Where a sewer crawler's tether meets its plug there is a knuckle that swings 60 degrees each way, and this part is the tether's half of it, 60 a year. From the pivot axis: the plug's stainless tongue is 16 mm thick and reaches 8.6 mm, has two flats, 9 mm from the axis and turned 60 degrees to either side, that end the swing, and is joined by two stainless shoulder screws, 5.5 mm across and 4 mm long, with 8.5 mm heads, while a 5 mm lead passes through the middle. On the other side a 28 mm barrel screws in with a 10 mm long M22 x 1.5 spigot whose first 2.5 mm carry an O-ring, and a loose sleeve, 12.5 mm inside and 15 outside, stands within it round the cable splice, which is filled with resin after the barrel is on. The sleeve bears on this part, and squeezes the tether's seal as the barrel is screwed home. Separate ropes take the tether's pull, so only the slack cable's weight hangs here, in sewage.

The outside is a turned shape: a 26 mm ball at the pivot that widens to the barrel's 28 mm, 26 mm long from the axis, with two shallow grooves round it. It is turned with the ball whole, then the fork is milled.

The fork's slot is 16.2 mm wide and 9 mm deep past the axis, which clears the tongue by 0.4 mm at its end when the knuckle is straight, and stops its flats at 60 degrees. Each cheek is 3.8 mm thick under the screw's head, so the 4 mm shoulder leaves it free to swing.

The threaded bore is 13 mm deep, 3 mm more than the spigot, with a plain 22.2 mm mouth for the O-ring. A 4 mm floor separates it from the fork and carries the sleeve, so the bore's depth also sets the squeeze of the tether's seal. The lead's 5.2 mm hole through this floor has its rim in the fork rounded to 1 mm, because the lead bends there at every swing and a sharp rim would cut into it. Of the 1.4 mm between this hole and each port, 0.4 mm stays flat.

Resin must get in after the barrel closes the other end. Two 5 mm ports go through that floor, 6.5 mm off centre, so each straddles the sleeve's wall and opens both inside and outside it. One fills, the other vents. The potting's designer is asked to stop the resin 1 mm below the fork's floor instead of 0.5 mm, so that it leaves the lead's rounded rim free.

The load is small, so aluminium is strong enough. Bare, it would corrode in sewage against the stainless tongue and screws, so it must be anodised after machining, about 15 microns thick, and its pivot greased.

CAD program (build123d, mm):

```python
"""Plug elbow. The forked half of the knuckle. About the middle of its ball, z along the barrel; it swings about y.

Two ports in the fork's floor open into the splice's room, inside and outside the gland sleeve: one to fill it, one to vent it."""

from build123d import *

LEAD = -0.5  # lead-in chamfer
CORD_GROOVE = 2
RIGHT, LEFT = SIDES = (-1, 1)
KNUCKLE_D = 26
KNUCKLE_FLOOR = 9
KNUCKLE_PLAY = 0.1
TONGUE = 16
PIGTAIL_D = 5
PIGTAIL_RIM = 1  # radius of its hole's rim in the fork, where it bends
PIVOT_D = 5.5
PIVOT_L = 4
KNUCKLE_TOP = TONGUE / 2 + PIVOT_L - KNUCKLE_PLAY
PLUG_D = 28
ELBOW_L = 26
BARREL_THREAD = 22
ELBOW_GROOVES = (19, 22.5)
ELBOW_TAPER = 15
ELBOW_DEEP = 13
BARREL_SEAT, BARREL_RELIEF = BARREL_THREAD + 0.2, 2.5  # an O-ring lies in the thread's relief, in a plain mouth
PORT_D = 5
PORT_R = 6.5


def outline(*corners, plane=Plane.XY):
    """A face through (u, v) corners. A third value rounds that corner, or chamfers it if negative."""
    with BuildSketch(plane) as sketch:
        Polygon(*[c[:2] for c in corners], align=None)
        for u, v, size in (c for c in corners if len(c) == 3):
            corner = sketch.vertices().sort_by_distance((u, v, 0))[0]
            fillet(corner, size) if size > 0 else chamfer(corner, -size)
    return sketch.sketch


def half_section(*corners):
    """The half section of a turned piece, through (diameter, z) corners."""
    return outline(*[(c[0] / 2, *c[1:]) for c in corners], plane=Plane.XZ)


def at_height(z, flipped=False):
    """A plane for holes that go down from z, or up from it if flipped."""
    return Plane((0, 0, z), x_dir=(1, 0, 0), z_dir=(0, 0, -1 if flipped else 1))


def facing(origin, way, x_dir=None):
    return Plane(origin, x_dir=x_dir, z_dir=way).location


def drill(d, depth):
    Cylinder(d / 2, depth, align=(Align.CENTER, Align.CENTER, Align.MAX), mode=Mode.SUBTRACT)


def lead_in(d, size=-LEAD):
    Cone(d / 2, d / 2 + size, size, align=(Align.CENTER, Align.CENTER, Align.MAX), mode=Mode.SUBTRACT)


def groove(root, rim, z, width=CORD_GROOVE):
    """A square groove between two diameters, centred on z."""
    revolve(half_section((root, z - width / 2), (rim, z - width / 2), (rim, z + width / 2), (root, z + width / 2)), mode=Mode.SUBTRACT)


with BuildPart() as elbow:
    with BuildSketch(Plane.XZ):
        with BuildLine():
            ball = CenterArc((0, 0), KNUCKLE_D / 2, -90, 90)
            Polyline(ball @ 1, (PLUG_D / 2, ELBOW_TAPER), (PLUG_D / 2, ELBOW_L - 0.5), (PLUG_D / 2 - 0.5, ELBOW_L), (0, ELBOW_L), ball @ 0)
        make_face()
    revolve()
    for z in ELBOW_GROOVES:
        groove(PLUG_D - 1.2, PLUG_D + 1, z, 1.5)
    with Locations(at_height(ELBOW_L)):
        drill(BARREL_THREAD, ELBOW_DEEP)
        drill(BARREL_SEAT, BARREL_RELIEF)
        lead_in(BARREL_SEAT)
        drill(PIGTAIL_D + 0.2, ELBOW_L)
        with PolarLocations(PORT_R, 2):
            drill(PORT_D, ELBOW_L)
    groove(BARREL_THREAD, BARREL_THREAD + 0.5, ELBOW_L - ELBOW_DEEP + 1.5, 3)
    with Locations((0, 0, KNUCKLE_FLOOR)):
        Box(2 * PLUG_D, TONGUE + 2 * KNUCKLE_PLAY, PLUG_D, align=(Align.CENTER, Align.CENTER, Align.MAX), mode=Mode.SUBTRACT)
    rims = elbow.edges().filter_by(GeomType.CIRCLE).filter_by(lambda e: abs(e.radius - (PIGTAIL_D + 0.2) / 2) < 0.01)
    fillet(rims.group_by(Axis.Z)[0], PIGTAIL_RIM)
    with Locations(*[facing((0, side * PLUG_D / 2, 0), (0, side, 0)) for side in SIDES]):
        drill(10, PLUG_D / 2 - KNUCKLE_TOP)
        drill(PIVOT_D, PLUG_D / 2)

result = elbow.part
```
